- Job: body of a robot gripper; joins coupling, circuit board, motor and finger casing.
- Datum: coupling face, z up; all in mm.
- Coupling, Ø75: pilot Ø53.96, 1.5 mm high, centres the base; four M5 x 30 at (±16, ±27), 8 mm deep in it; 3 mm dowel at x = 32.5.
- Board, Ø53: upper face at z 5.6; two M2.5 on radius 24.3 at 10° and 170°; tracks on top.
- Motor, Ø42: face at z 24, centring pilot Ø15.98, 1.5 mm high, M3 threads at y = ±18; its flat lead passes the board's edge at +y.
- Worm on the axis: bearing Ø16 at z 26–31; thrust washer 9 x 17 seated at z 34, 1,230 N downwards.
- Casing: on z 32, M3 threads at (±14, ±11.35), two 3 mm dowels at (±29, –10).
- Light guide, Ø3, at z 4, –y side.
- 54 N m on the coupling in a sudden stop.
- 600 a year.

Most of the interfaces share one axis, so the base is turned from 6061 bar, then milled and drilled from both ends, drilled from the side for the light guide, and anodised. It is Ø75, flush with the coupling.

From below it is hollow: Ø54 for the coupling's pilot and the board, then Ø43 for the motor. An 8 mm floor remains between motor and casing. Screw heads sink 3.5 mm into it from either side, the motor's from above and the casing's from below, which leaves 4.5 mm under each.

A boss in the middle rises 3 mm above the floor to reach the thrust washer. The ledge under the washer is 2.5 mm thick, and 1,230 N shears it at 1,230/(π x 16 x 2.5) = 9.8 MPa. The bearing's bore is Ø16.02, so its outer ring floats and the thrust bearing alone takes the axial load.

The M5 heads sit at z 22. In a stop each screw pulls at most 54/(2 x 0.032) = 840 N. A 0.5 mm relief keeps the metal off the board's tracks, and a pocket at +y lets the motor's lead past.

The part in FreeCAD (millimetres):

```python
"""Gripper base. Here z = 0 lies 15 below the coupling face, so every z is 15 more than in the brief."""

import math
import FreeCAD as App
import Part
from FreeCAD import Vector

BOARD_T = 1.6
DOWEL = 3
DOWEL_LEN = 6
GRIP_R = 37.5
COUPLING_H = 15
BASE_TOP = 47
GRIP_BOLTS = [(x, y) for x in (-16, 16) for y in (-27, 27)]
GRIP_BOLT_SEAT = 37
CASE_HALF, CASE_ROOM = 14.5, 8.2  # outside and inside of the casing, across
CASE_FEET = 14  # screws from the base
CASE_DOWELS = [(x, -10) for x in (-29, 29)]  # in a hole and a slot of the casing; they set the worm's two bearings in line
WORM = dict(foot=41, step=46, thread=(61, 80), neck=94.5, top=99.5, float=0.05)  # the outer rings of both radial bearings slide in their bores
WORM_BOSS = (9.9, 50)
THRUST_SEAT = 1
LOWER_THRUST = dict(bore=9, d=17, high=5, washer=1.5, z=WORM_BOSS[1] - THRUST_SEAT + 5)  # F9-17M, from z down; it takes the worm's thrust as the gripper opens
MOTOR = dict(r=21, z=(22, 39), screw_r=18)
GRIP_BOARD = dict(r=26.5, z=19, screw=24.3, screws=(10, 170), thread=5.5, head_room=7)  # its screws fit one way only
BOARD_RELIEF = dict(r=22.5, wide=6, deep=0.5, land=14)  # keeps the base off the board's tracks and vias; its centre line ends 14 degrees from each screw, and its round ends run 3 mm on
MOTOR_LEAD = dict(t=1.2, z=26, y=24.6, channel=(16, 8), notch=(12, 3.3), socket=(14, 6, 4), socket_y=17.5)  # flat lead round the board's edge to a socket under it
LAMP_Z = 19
INDEX_PIN = 32.5
M3_SEAT = 3.5
PITCH = {2.5: 0.45, 3: 0.5, 4: 0.7, 5: 0.8, 6: 1, 6.35: 1.27, 8: 1.25, 10: 1.5, 16: 1.5}
CLEAR = {2.5: 2.9, 3: 3.4, 4: 4.5, 5: 5.5, 6: 6.6, 8: 9}
HEAD_ROOM = {3: 6, 4: 8, 5: 9.5, 6: 11, 8: 14}
BEARINGS = {"6805": (25, 37, 7), "6802": (15, 24, 5), "688": (8, 16, 5), "685": (5, 11, 5)}
BEARING_PLAY = 0.02
FLIP = App.Rotation(Vector(1, 0, 0), 180)


def polar(r, angle, z=0):
    return Vector(r * math.cos(math.radians(angle)), r * math.sin(math.radians(angle)), z)


def radial(r, angle, z=0):
    """A place on a barrel, with +z pointing outward."""
    turn = App.Placement(Vector(), App.Rotation(Vector(0, 0, 1), angle))
    return turn * App.Placement(Vector(r, 0, z), App.Rotation(Vector(0, 1, 0), 90))


def placed(shape, points, rotation=App.Rotation()):
    """Copies of a shape, one at each point."""
    return [shape.transformed(App.Placement(p, rotation).toMatrix()) for p in points]


def broken(points):
    """A closed outline; a third number chamfers that corner."""
    out = []
    for before, here, after in zip(points[-1:] + points[:-1], points, points[1:] + points[:1]):
        if len(here) == 2:
            out.append(tuple(here))
            continue
        for other in (before, after):
            run = math.dist(here[:2], other[:2])
            out.append(tuple(h + (o - h) * here[2] / run for h, o in zip(here[:2], other[:2])))
    return out


def outline(points):
    corners = [Vector(r, 0, z) for r, z in broken(points)]
    return Part.Face(Part.makePolygon(corners + corners[:1]))


def turned(points):
    """A body about z from (radius, z) points."""
    return outline(points).revolve(Vector(0, 0, 0), Vector(0, 0, 1), 360)


def tapped(d, depth):
    """A blind thread down from z = 0, with the core hole running on."""
    core, end = (d - PITCH[d]) / 2, -depth - 2 * PITCH[d]
    return turned([(0, 0.1), (d / 2, 0.1), (d / 2, -depth), (core, -depth), (core, end), (0, end)])


def bored(d, seat, depth):
    """A counterbored hole down from z = 0; the head sits at -seat."""
    head = HEAD_ROOM[d] / 2
    return turned([(0, 0.1), (head, 0.1), (head, -seat), (CLEAR[d] / 2, -seat), (CLEAR[d] / 2, -depth), (0, -depth)])


def board_screws(z):
    return [polar(GRIP_BOARD["screw"], a, z) for a in GRIP_BOARD["screws"]]


def base_outline():
    board, seat, (boss, top) = GRIP_BOARD["z"] + BOARD_T, (BEARINGS["688"][1] + BEARING_PLAY) / 2, WORM_BOSS
    recess, hole, ledge = LOWER_THRUST["d"] / 2 + 0.05, LOWER_THRUST["bore"] / 2 + 0.5, WORM["step"] + 0.5
    rim, motor = GRIP_BOARD["r"] + 0.5, MOTOR["r"] + 0.5
    return [(rim, COUPLING_H, 0.4), (GRIP_R, COUPLING_H, 0.3), (GRIP_R, BASE_TOP - 3.5), (GRIP_R - 1, BASE_TOP - 1), (GRIP_R - 3.5, BASE_TOP), (boss, BASE_TOP), (boss, top, 0.4),
            (recess, top, 0.3), (recess, top - THRUST_SEAT), (hole, top - THRUST_SEAT), (hole, ledge), (seat, ledge), (seat, MOTOR["z"][1], 0.3), (motor, MOTOR["z"][1]), (motor, board), (rim, board)]


CASE_WALL_Y = (CASE_HALF + CASE_ROOM) / 2
CHANNEL_Y, CHANNEL_TOP = GRIP_BOARD["r"] - MOTOR_LEAD["channel"][1] / 2, MOTOR_LEAD["z"] + 2


def relief_spans():
    """From and to, in degrees. The board bears on the lands between them and on its rim."""
    (first, second), land = GRIP_BOARD["screws"], BOARD_RELIEF["land"]
    return [(first + land, second - land), (second + land, first + 360 - land)]


def slot(length, width, y, z):
    """A round-ended face along x, centred on (0, y, z)."""
    r = width / 2
    x = length / 2 - r
    return Part.Face(Part.Wire([
        Part.LineSegment(Vector(-x, y - r, z), Vector(x, y - r, z)).toShape(),
        Part.Arc(Vector(x, y - r, z), Vector(x + r, y, z), Vector(x, y + r, z)).toShape(),
        Part.LineSegment(Vector(x, y + r, z), Vector(-x, y + r, z)).toShape(),
        Part.Arc(Vector(-x, y + r, z), Vector(-x - r, y, z), Vector(-x, y - r, z)).toShape(),
    ]))


def arc_slot(r, width, start, end, z):
    """A round-ended face along an arc about z."""
    half, middle = width / 2, (start + end) / 2
    inner, outer = r - half, r + half
    start_tip = polar(r, start, z) + polar(half, start - 90)
    end_tip = polar(r, end, z) + polar(half, end + 90)
    return Part.Face(Part.Wire([
        Part.Arc(polar(outer, start, z), polar(outer, middle, z), polar(outer, end, z)).toShape(),
        Part.Arc(polar(outer, end, z), end_tip, polar(inner, end, z)).toShape(),
        Part.Arc(polar(inner, end, z), polar(inner, middle, z), polar(inner, start, z)).toShape(),
        Part.Arc(polar(inner, start, z), start_tip, polar(outer, start, z)).toShape(),
    ]))


base = turned(base_outline())

grip_bolt = bored(5, BASE_TOP - GRIP_BOLT_SEAT, BASE_TOP - COUPLING_H)
base = base.cut(placed(grip_bolt, [Vector(x, y, BASE_TOP) for x, y in GRIP_BOLTS]))

m3_screw = bored(3, M3_SEAT, 9)
base = base.cut(placed(m3_screw, [Vector(0, y, BASE_TOP) for y in (MOTOR["screw_r"], -MOTOR["screw_r"])]))
case_feet = [Vector(x, y, MOTOR["z"][1]) for x in (-CASE_FEET, CASE_FEET) for y in (-CASE_WALL_Y, CASE_WALL_Y)]
base = base.cut(placed(m3_screw, case_feet, FLIP))

base = base.cut(placed(tapped(2.5, GRIP_BOARD["thread"]), board_screws(GRIP_BOARD["z"] + BOARD_T), FLIP))

# for the motor's lead
length, width = MOTOR_LEAD["channel"]
channel = slot(length, width, CHANNEL_Y, CHANNEL_TOP)
base = base.cut(channel.extrude(Vector(0, 0, COUPLING_H - CHANNEL_TOP)))

for start, end in relief_spans():
    relief = arc_slot(BOARD_RELIEF["r"], BOARD_RELIEF["wide"], start, end, GRIP_BOARD["z"] + BOARD_T)
    base = base.cut(relief.extrude(Vector(0, 0, BOARD_RELIEF["deep"])))

base = base.cut(Part.makeCylinder(DOWEL / 2 + 0.025, DOWEL_LEN / 2 + 0.5, Vector(INDEX_PIN, 0, COUPLING_H)))
for x, y in CASE_DOWELS:
    base = base.cut(Part.makeCylinder(DOWEL / 2, DOWEL_LEN / 2, Vector(x, y, BASE_TOP - DOWEL_LEN / 2)))

lamp = Part.makeCylinder(1.5, 11.5, Vector(0, 0, -11.5))
base = base.cut(lamp.transformed(radial(GRIP_R, 270, LAMP_Z).toMatrix()))

result = base
Part.show(result)
```
